- Carries eight tool forks round on top of a carousel's hub; every station must return within 0.25 mm.
- Datum: the hub's axis, with station 1 at 0° and the others every 45°.
- Hub: 90 mm across, with a spigot 55 mm across and 6 high, four M6 threads at 36 mm radius (0°, 90°, 180°, 270°) and a 5 mm dowel at 36 mm, 45°.
- Forks lie on top. Each has two M6 screws 178.5 mm out and two 3 mm pins 190.5 mm out, 20 mm either side of its centre line. Tools hang at 252.5 mm radius.
- A flat cover, 218 mm across, lies on top with three M4 screws at 102 mm radius (-10°, 110°, 230°).
- Room: the holders' flanges reach in to 221 mm radius, just above the forks' seating plane.
- Load: 80 N per tool, with four neighbouring stations full and the rest empty.
- Wood dust, indoors. Build 200 a year.

Eight stations must agree with each other, so accuracy between holes matters more than strength. I laser cut the blank from S235 and grind it flat. The rim, the 55 mm bore and all stations are then cut in one set-up. Four 8 mm holes at 90 mm radius clamp it for that, and the cover hides them. It is blackened afterwards, as paint would spoil the ground seats.

At 400 mm across, the rim leaves 7 mm of steel outside the fork pins and stays 21 mm inside the holders' flanges.

Four tools on one side give (2.61 × 252.5 − 4 × 45) × 80 N = 38 N m at the hub's edge. Over the hub's 90 mm width, 9 mm plate sees about 32 MPa. Stiffness sets the thickness: I estimate 0.09 mm of sag at an 8 kg tool, to be tested, and 6 mm plate would sag 3.4 times as much. The fork screws also get 9 mm of thread.

Counterbores 4 mm deep sink the hub screws' heads, so the cover lies flat. This takes M6 button heads, 3.3 mm high; cap heads, 6 mm high, would stand 2 mm proud.

The model, in FreeCAD:

```python
"""Disc. Origin: the middle of the top face."""

import math

import FreeCAD as App
import Part
from FreeCAD import Vector

STATIONS = 8
STEP = 360 / STATIONS
TOOL_RADIUS = 252.5
CLEAR = {4: 4.5, 6: 6.6, 8: 9, 10: 11, 12: 13.5}  # clearance holes, ISO 273
DOWEL_D = 5
DOWEL_TIGHT = 0.02
DOWEL_SLIP = DOWEL_D + 0.02
HUB_SPIGOT_D = 55
HUB_BOLT_R = 36
HUB_BOLTS = 4
DISC_D, DISC_T = 400, 9
DISC_CBORE = (11.5, 4)
DISC_CLAMP_D, DISC_CLAMP_R = 8, 90  # under the cover, to hold it on the mill
COVER_SCREW_R = 102
COVER_SCREWS = 3
COVER_ANGLE = -10
FORK_SCREW_X = -74
FORK_PIN_X = -62
FORK_HOLES = 40
FORK_PIN_D = 3


def polar(radius, angle):
    return Vector(radius * math.cos(math.radians(angle)), radius * math.sin(math.radians(angle)), 0)


def ring_of(radius, count, start=0):
    return [polar(radius, start + 360 * i / count) for i in range(count)]


def pairs_at(places, x, span):
    """Where two holes, span apart at x in each of the places, lie in plan."""
    return [place.multVec(Vector(x, y, 0)) for place in places for y in (-span / 2, span / 2)]


def hole(d, at, depth=DISC_T + 1):
    """A cutter from 1 above the top face down to depth."""
    return Part.makeCylinder(d / 2, depth + 1, at - Vector(0, 0, depth))


FORKS = [
    App.Placement(polar(TOOL_RADIUS, STEP * i), App.Rotation(Vector(0, 0, 1), STEP * i))
    for i in range(STATIONS)
]
FORK_SCREW_XY = pairs_at(FORKS, FORK_SCREW_X, FORK_HOLES)
FORK_PIN_XY = pairs_at(FORKS, FORK_PIN_X, FORK_HOLES)
HUB_XY = ring_of(HUB_BOLT_R, HUB_BOLTS)
HUB_DOWEL = polar(HUB_BOLT_R, STEP)
DISC_CLAMP_XY = ring_of(DISC_CLAMP_R, 4, STEP)
COVER_XY = ring_of(COVER_SCREW_R, COVER_SCREWS, COVER_ANGLE)

disc = Part.makeCylinder(DISC_D / 2, DISC_T, Vector(0, 0, -DISC_T))
disc = disc.cut(hole(HUB_SPIGOT_D, Vector(0, 0, 0)))
for at in HUB_XY:
    disc = disc.cut(hole(CLEAR[6], at))
    disc = disc.cut(hole(DISC_CBORE[0], at, DISC_CBORE[1]))
for d, places in (
    (DOWEL_SLIP, [HUB_DOWEL]),
    (6, FORK_SCREW_XY),
    (FORK_PIN_D - DOWEL_TIGHT, FORK_PIN_XY),
    (4, COVER_XY),
    (DISC_CLAMP_D, DISC_CLAMP_XY),
):
    disc = disc.cut([hole(d, at) for at in places])

result = disc
Part.show(result)
```
